Keep sand out of a prosthetic ankle that hinges 70 degrees between walking and swimming. Heights are from the hinge.

The upper half has a groove 41 mm across, from 28 to 34.5 mm up. The lower half has one 41 mm across, from 16 to 21.5 mm down. Both have 44 mm rims. When the toe is pointed, the rear closes until only 7.2 mm is left between the upper end of your part and the plate below, while the front is drawn nearly straight over a metal corner.

A 12 mm button stands 27.7 mm out to one side, 14 mm up and 7.5 mm behind the hinge. The user presses it 7.6 mm through your part. On the other side a pin then comes out to 25 mm.

It needn't be watertight, but the joint must rinse and drain. Sea, chlorine and sun. Up to 90 mm wide, fitted and removed by hand, 1,200 a year.

Rubber that folds this far and lies in chlorine and sun points to a high-tear silicone, pressed round a core and stripped off warm.

Four folds give the front enough length. They fan out to the rear, where they must close up: eight flanks of 0.8 mm stack to 6.4 mm, inside the 7.2 mm available. So the rear wall is 0.8 mm all the way from cuff to cuff, crests included. If only the valleys were 0.8 mm, and the flanks thickened toward the crests and the cuffs, the eight would add up to 8.1 mm halfway along, 0.9 mm too much. The front wall is 1.1 mm, since it rubs over the metal corner. The crests have 0.7 mm more there, so that the folds stay round under water; toward the rear this extra fades out to nothing. They stand just under 80 mm across, and at rest clear the button and the pin.

Each end is a cuff with a 39 mm bore. It stretches 5 % into its 41 mm groove and holds without a clamp. Two 2.5 mm holes under the lowest fold, at the rear, drain the joint and let it be rinsed. How many changeovers the thin rear folds survive has to be tested, and so has whether they stay round under water without the extra.

The part in CadQuery (millimetres):

```python
"""Bellows."""

import math
import cadquery as cq

GROOVE_D = 41
RIB = 1.5  # between each groove and the joint
UPPER_GROOVE = (28, 34.5)
FORK_FOOT = -14.5
FORK_FLOOR = -12  # the drains are cut up to this height
LOWER_GROOVE = (-21.5, FORK_FOOT - RIB)
FRONT_WALL = 1.1  # where it is drawn over the metal corner
REAR_WALL = 0.8  # from cuff to cuff, crests included: the eight rear flanks stack to 6.4, inside the 7.2 left when the toe is pointed
CREST_EXTRA = 0.7  # more wall in the crests at the front, to keep the folds round under water; it fades out toward the rear
BAND_STEPS = 6
CUFF_SQUEEZE = 2  # on the grooves' diameter: 5% of stretch, 18% of the cuff's thickness
CUFF_ROOM = 23  # the radius at which the folds leave the cuffs, inside
# The valley beside each cuff lies where the rear flank keeps its 0.8 down to the root
TOP_CUFF = [(22.7, 0, 32.3, 0, 2.2), (26.2, 0, 29.6, 0, -1.2)]
FOLDS = [(30.2, 4, 22.5, 2.5, 3.5), (31.3, 5, 17.1, 2.5, -1), (35.6, 5.5, 11.6, 2, 3.8), (33.5, 6.4, 5.5, -1, -1),
         (36, 5.5, -0.7, -4, 3.6), (30, 4, -5.5, -4, -1), (31.1, 4.8, -10, -3, 3)]
BOTTOM_CUFF = [(26.6, 0, -16.7, -1.8, -1.3), (23, 0, -19.4, 0, 2.1)]
SEAM_WIDTH, SEAM_HEIGHT = 0.5, 0.2  # the mould line down each side
DRAIN_D, DRAIN_RADIUS, DRAIN_ANGLE = 2.5, 28, 20  # two holes under the lowest fold, at the rear, to drain and rinse the joint


def sin(degrees):
    return math.sin(math.radians(degrees))


def cos(degrees):
    return math.cos(math.radians(degrees))


def meridian(rings, side):
    """The outline down the front (side -1) or the rear (side 1) of a bellows, as rows of points: an arc round each ring, and a tangent on to the next."""
    centres = [cq.Vector(0, y + side * r * cos(tilt), z + side * r * sin(tilt)) for r, y, z, tilt, _ in rings]
    bends = [ring[4] for ring in rings]
    facing = [90]
    for a, b, bend_a, bend_b in zip(centres, centres[1:], bends, bends[1:]):
        facing.append(math.degrees(math.atan2(side * (b.y - a.y), a.z - b.z) + math.acos((bend_a - bend_b) / (b - a).Length)) - 90)
    facing.append(-90)
    rows, last = [], None
    for centre, bend, start, end in zip(centres, bends, facing, facing[1:]):
        turns = [start + (end - start) * k / BAND_STEPS for k in range(BAND_STEPS + 1)]
        arc = [centre + cq.Vector(0, side * cos(turn), sin(turn)) * bend for turn in turns]
        if last is not None:
            rows.append([last, arc[0]])
        if bend:
            rows.append(arc)
        last = arc[-1]
    return rows


def hoop(front, rear):
    """The circle round the bellows from a point on its front outline to one on its rear outline."""
    across = rear - front
    plane = cq.Plane(origin=(front + rear) * 0.5, xDir=cq.Vector(1, 0, 0), normal=cq.Vector(1, 0, 0).cross(across))
    return cq.Workplane(plane).circle(across.Length / 2).val()


def bellows_body(front_rings, rear_rings):
    """A solid of bands, one lofted for each crest, flank and valley."""
    bands = [[hoop(front, rear) for front, rear in zip(front_row, rear_row)]
             for front_row, rear_row in zip(meridian(front_rings, -1), meridian(rear_rings, 1))]
    faces = [cq.Face.makeFromWires(bands[0][0])]
    for band in bands:
        faces += [face for face in cq.Solid.makeLoft(band).Faces() if face.geomType() != "PLANE"]
    faces.append(cq.Face.makeFromWires(bands[-1][-1]))
    return cq.Solid.makeSolid(cq.Shell.makeShell(faces)).fix()


def at_side(front, rear):
    """(x, z) where a hoop passes the hinge."""
    point = front + (rear - front) * (front.y / (front.y - rear.y))
    return cq.Vector(math.sqrt((point - front).Length * (rear - point).Length), point.z)


def mould_line(rings):
    """A ridge that follows the folds down each side."""
    bends = [cq.Edge.makeThreePointArc(*(at_side(front[k], rear[k]) for k in (0, BAND_STEPS // 2, BAND_STEPS)))
             for front, rear in zip(meridian(rings, -1)[::2], meridian(rings, 1)[::2])]
    outer, inner = ([[bend.positionAt(t) + cq.Vector(0, 0, 1).cross(bend.tangentAt(t)) * height for t in (0.02, 0.5, 0.98)]
                     for bend in bends] for height in (SEAM_HEIGHT, -SEAM_HEIGHT))
    arcs = outer + [arc[::-1] for arc in inner[::-1]]
    ridge = cq.Workplane("XZ").moveTo(arcs[0][0].x, arcs[0][0].y)
    for arc, onward in zip(arcs, arcs[1:] + arcs[:1]):
        ridge = ridge.threePointArc(arc[1], arc[2]).lineTo(onward[0].x, onward[0].y)
    return ridge.close().extrude(SEAM_WIDTH / 2, both=True).mirror("YZ", union=True)


def bellows_skin():
    rings = TOP_CUFF + FOLDS + BOTTOM_CUFF
    return cq.Workplane(obj=bellows_body(rings, rings)).union(mould_line(rings))


def inner_rings(wall, crest_extra):
    folds = [(r - (crest_extra if bend > 0 else 0), y, z, tilt, bend - wall) for r, y, z, tilt, bend in FOLDS]
    return [(CUFF_ROOM, 0, UPPER_GROOVE[0], 0, 0), *folds, (CUFF_ROOM, 0, LOWER_GROOVE[1], 0, 0)]


def bellows_room():
    return cq.Workplane(obj=bellows_body(inner_rings(FRONT_WALL, CREST_EXTRA), inner_rings(REAR_WALL, 0)))


def drains():
    """The rooms of the two holes, upright through the lowest flank."""
    return (
        cq.Workplane("XY")
        .workplane(offset=LOWER_GROOVE[0])
        .polarArray(DRAIN_RADIUS, 90 - DRAIN_ANGLE, 2 * DRAIN_ANGLE, 2)
        .circle(DRAIN_D / 2)
        .extrude(FORK_FLOOR - LOWER_GROOVE[0])
    )


bore = cq.Workplane("XY").circle((GROOVE_D - CUFF_SQUEEZE) / 2).extrude(UPPER_GROOVE[1] + 5, both=True)

result = bellows_skin().cut(bellows_room()).cut(bore).cut(drains())
```
